In a busbar bender, a level cylinder drives a die against a fixed nose. The frame holds the two together. Lengths are from the face that carries the nose's seat, heights from the table's top.

- Nose seat: 90 mm wide, 165 mm high, three M10 screws.
- Cylinder: foot at 840 mm, axis 60 mm up, barrel 160 mm across; four M12 screws at 54 x 80 mm, two 10 mm dowels 60 mm apart.
- Table: 30 mm thick, resting on the frame and ending at 470 mm. Ten M12 screws hold it, in two rows 69 mm apart, from 120 to 440 mm in steps of 80 mm.
- Ram guide: a key whose head, 48 mm wide, 30 mm high and 155 mm long, runs under the table. It starts between 315 and 470 mm, moves 210 mm toward the nose, and is put in from behind the table.
- Ram's transducer: a 6 mm plate on top of the cylinder's upright, 150 mm up, held by two M6 screws at 860 and 910 mm, 30 mm off the middle.
- Force: 306 kN along the axis.
- Bars are loaded from above, so nothing may cross the top.
- The tubes that carry the table leave 92 mm of width between them.
- 200 a year.

With the top open, the frame is a U, and its two uprights bend. I cut it from one plate of 42CrMo4, ordered quenched and tempered to a yield of 650 MPa and finished to 90 mm, which fits between the tubes with 1 mm to spare on each side. It is flame cut, stress relieved and milled all over.

- **Post:** 90 x 90 mm. The force acts 90 mm above the throat: 306,000 x 90 / 121,500 mm³ = 227 MPa nominal. In the 30 mm fillet I estimate 375 MPa, still to be tested, against a yield of 650 MPa.
- **Cylinder end:** the throat is 50 mm deeper here. The upright's fillet can then have a 60 mm radius and stay below the barrel.
- **Keel:** 240 mm deep, and 190 mm under the cylinder. There it has 306,000 / 17,100 + 306,000 x 235 / 541,500 = 151 MPa.
- **Groove:** 48 mm wide and 30 mm deep, from 90 to 645 mm. The 175 mm behind the table lets the key drop in.
- **Handling:** two 30 mm holes take slings, but only outside the bench: the 1 mm on each side leaves no room for them between the tubes, so the 175 kg frame can't be lowered into place by them. Each upright therefore has an M16 hole for a lifting eye in the middle of its top, tapped 30 mm deep, so that the frame hangs plumb and enters the gap. In the post this hole opens into the passage behind the top seat screw, which does no harm: 24.5 mm of thread stay above it. Both eyes come out before the transducer's plate goes on, and leave the top open for the bars.

The part in FreeCAD (millimetres):

```python
"""Bender frame. 306 kN, 90 over the throat: an estimated 375 MPa in the fillets of post and upright, 113 in the keel at its groove and 151 under the cylinder; the steel yields at 650."""

import math

import FreeCAD as App
import Part
from FreeCAD import Vector

UP = Vector(0, 0, 1)
RIGHT = Vector(1, 0, 0)
BACK = Vector(0, 1, 0)
SIDES = (-1, 1)

PITCH = {3: 0.5, 4: 0.7, 5: 0.8, 6: 1, 8: 1.25, 10: 1.5, 12: 1.75, 16: 2, 24: 3, 42: 4.5}
CLEARANCE = {3: 3.4, 4: 4.5, 5: 5.5, 6: 6.6, 8: 9, 10: 11, 12: 13.5, 16: 17.5}
CAP_HEAD = {3: (5.5, 2.5), 4: (7, 3), 5: (8.5, 4), 6: (10, 5), 8: (13, 6), 10: (16, 8), 12: (18, 10), 16: (24, 14)}  # diameter, key
BEND_RAM = {"length": 365, "stroke": 210, "reach": 10}  # reach: from the gland to the rod's shoulder
DOWEL = (10, 36)
BEND_TABLE_T = 30
TAIL_X = 470
YOKE_T, POST_W, POST_H, YOKE_R = 90, 90, 175, 30
UNDERCUT_DEPTH, UNDERCUT_L, UNDERCUT_R = 50, (80, 140), 60  # under the cylinder, room for the upright's fillet
YOKE_SPAN, YOKE_DEPTH, YOKE_CORNER, UPRIGHT_H = 840, 240, 120, 150
BEND_AXIS_Z = 60
SEAT_T = 20
DOVETAIL_DEPTH = 10
VEE_X = 280
VEE_L = 65
RAM_X = (VEE_X + VEE_L, YOKE_SPAN - BEND_RAM["length"] - BEND_RAM["reach"])
KEY_X = (RAM_X[0] - 30, RAM_X[1] + 5)
KEY_HEAD = (48, 30)
KEY_FOOT = -BEND_TABLE_T - KEY_HEAD[1]
KEYWAY_X = (KEY_X[0] - BEND_RAM["stroke"] - 15, TAIL_X + KEY_X[1] - KEY_X[0] + 20)  # the key drops in behind the table
SLING_HOLE = 30
EYE_D, EYE_DEPTH = 16, 30  # thread for a lifting eye: between the tubes there is no room for slings

# Screws: d, length, places; a place is a point under the head and the way that points away from the work
SEAT_SCREWS = (10, 30, [(Vector(SEAT_T - DOVETAIL_DEPTH, 0, z), RIGHT) for z in (45, 95, 145)])
YOKE_SCREWS = (12, 40, [(Vector(x, s * 34.5, -13), UP) for x in range(120, TAIL_X, 80) for s in SIDES])
UPRIGHT_SCREWS = (12, 90, [(Vector(YOKE_SPAN + 72, a * 27, BEND_AXIS_Z + b * 40), RIGHT) for a in SIDES for b in SIDES])
CYLINDER_DOWELS = [(Vector(YOKE_SPAN + DOWEL[1] / 2, s * 30, BEND_AXIS_Z), RIGHT) for s in SIDES]  # set the rod in line with the groove; the screw that joins rod and ram is tightened last
GAUGE_PLATE_T = 6
GAUGE_PLATE_SCREWS = (6, 20, [(Vector(YOKE_SPAN + x, -30, UPRIGHT_H + GAUGE_PLATE_T), UP) for x in (20, 70)])
LIFTING_EYES = [(Vector(-POST_W / 2, 0, POST_H), UP), (Vector(YOKE_SPAN + POST_W / 2, 0, UPRIGHT_H), UP)]  # in the middle of each upright's top


def both(size):
    return -size / 2, size / 2


def hole(d, z0, z1, places):
    """Cylinders to cut away, from z0 to z1 along the way of each place."""
    return [Part.makeCylinder(d / 2, abs(z1 - z0), point + way * min(z0, z1), way) for point, way in places]


def outline(corners):
    """A face in XY through corners (u, v), or (u, v, radius) where they are rounded."""
    points = [Vector(corner[0], corner[1], 0) for corner in corners]
    bends = []  # the points where each corner starts, has its middle and ends
    for i, corner in enumerate(corners):
        point = points[i]
        if len(corner) == 2:
            bends.append((point, point, point))
            continue
        radius = corner[2]
        before = (points[i - 1] - point).normalize()
        after = (points[(i + 1) % len(points)] - point).normalize()
        half = before.getAngle(after) / 2
        start = point + before * (radius / math.tan(half))
        middle = point + (before + after).normalize() * (radius / math.sin(half) - radius)
        end = point + after * (radius / math.tan(half))
        bends.append((start, middle, end))
    edges = []
    for i, (start, middle, end) in enumerate(bends):
        edges.append(Part.makeLine(bends[i - 1][2], start))
        if len(corners[i]) == 3:
            edges.append(Part.Arc(start, middle, end).toShape())
    return Part.Face(Part.Wire(edges))


def rounded(u, v, radius):
    return [(u[0], v[0], radius), (u[1], v[0], radius), (u[1], v[1], radius), (u[0], v[1], radius)]


def tapped_from_behind(screws, wall):
    """Tapped holes, two pitches deeper than the screws reach, that a tool reaches only through the wall behind them."""
    d, length, places = screws
    end = -length - 2 * PITCH[d]
    return hole(d, 0, end, places) + hole(CLEARANCE[d], end, end - wall, places)


def tap_drill(d, pitch):
    return round(d - pitch, 1)


def threaded(d, pitch, depth, places):
    """Blind threads; the tap drill goes two pitches further."""
    return hole(d, 0, -depth, places) + hole(tap_drill(d, pitch), 0, -depth - 2 * pitch, places)


def blind(screws):
    """Tapped holes that end in the metal."""
    d, length, places = screws
    pitch = PITCH[d]
    return threaded(d, pitch, length + 2 * pitch, places)


def counterbore_d(d):
    return CAP_HEAD[d][0] + (1 if d < 8 else 2)


def cleared(screws, sink):
    """Clearance holes, counterbored up to sink above the head's seat."""
    d, length, places = screws
    return hole(CLEARANCE[d], 0, -length, places) + hole(counterbore_d(d), 0, sink, places)


def yoke_outline():
    throat, end = -BEND_TABLE_T, YOKE_SPAN + POST_W
    keel, floor = throat - YOKE_DEPTH, throat - UNDERCUT_DEPTH
    return [(-POST_W, POST_H, 8), (-POST_W, keel + YOKE_CORNER), (YOKE_CORNER - POST_W, keel), (end - YOKE_CORNER, keel), (end, keel + YOKE_CORNER), (end, UPRIGHT_H),
            (YOKE_SPAN, UPRIGHT_H), (YOKE_SPAN, floor, UNDERCUT_R), (YOKE_SPAN - UNDERCUT_L[0], floor, YOKE_R), (YOKE_SPAN - UNDERCUT_L[1], throat), (0, throat, YOKE_R), (0, POST_H)]


def keyway(width):
    return rounded(KEYWAY_X, both(width), 12)


# The yoke's outline stands upright in XZ
profile = outline(yoke_outline())
profile.rotate(Vector(0, 0, 0), RIGHT, 90)
profile.translate(BACK * (-YOKE_T / 2))
frame = profile.extrude(BACK * YOKE_T)

slot = outline(keyway(KEY_HEAD[0]))
slot.translate(UP * KEY_FOOT)
frame = frame.cut(slot.extrude(UP * -KEY_FOOT))

holes = hole(DOWEL[0], 0, -DOWEL[1], CYLINDER_DOWELS)
holes += hole(CLEARANCE[DOWEL[0]], 0, POST_W, CYLINDER_DOWELS)
holes += blind(YOKE_SCREWS)
holes += blind(GAUGE_PLATE_SCREWS)
holes += threaded(EYE_D, PITCH[EYE_D], EYE_DEPTH, LIFTING_EYES)
holes += tapped_from_behind(SEAT_SCREWS, POST_W)
holes += cleared(UPRIGHT_SCREWS, sink=POST_W)
holes += hole(SLING_HOLE, *both(YOKE_T), [(Vector(x, 0, -BEND_TABLE_T - YOKE_DEPTH / 2), BACK) for x in (150, YOKE_SPAN - 150)])
for tool in holes:
    frame = frame.cut(tool)

result = frame.removeSplitter()
Part.show(result)
```
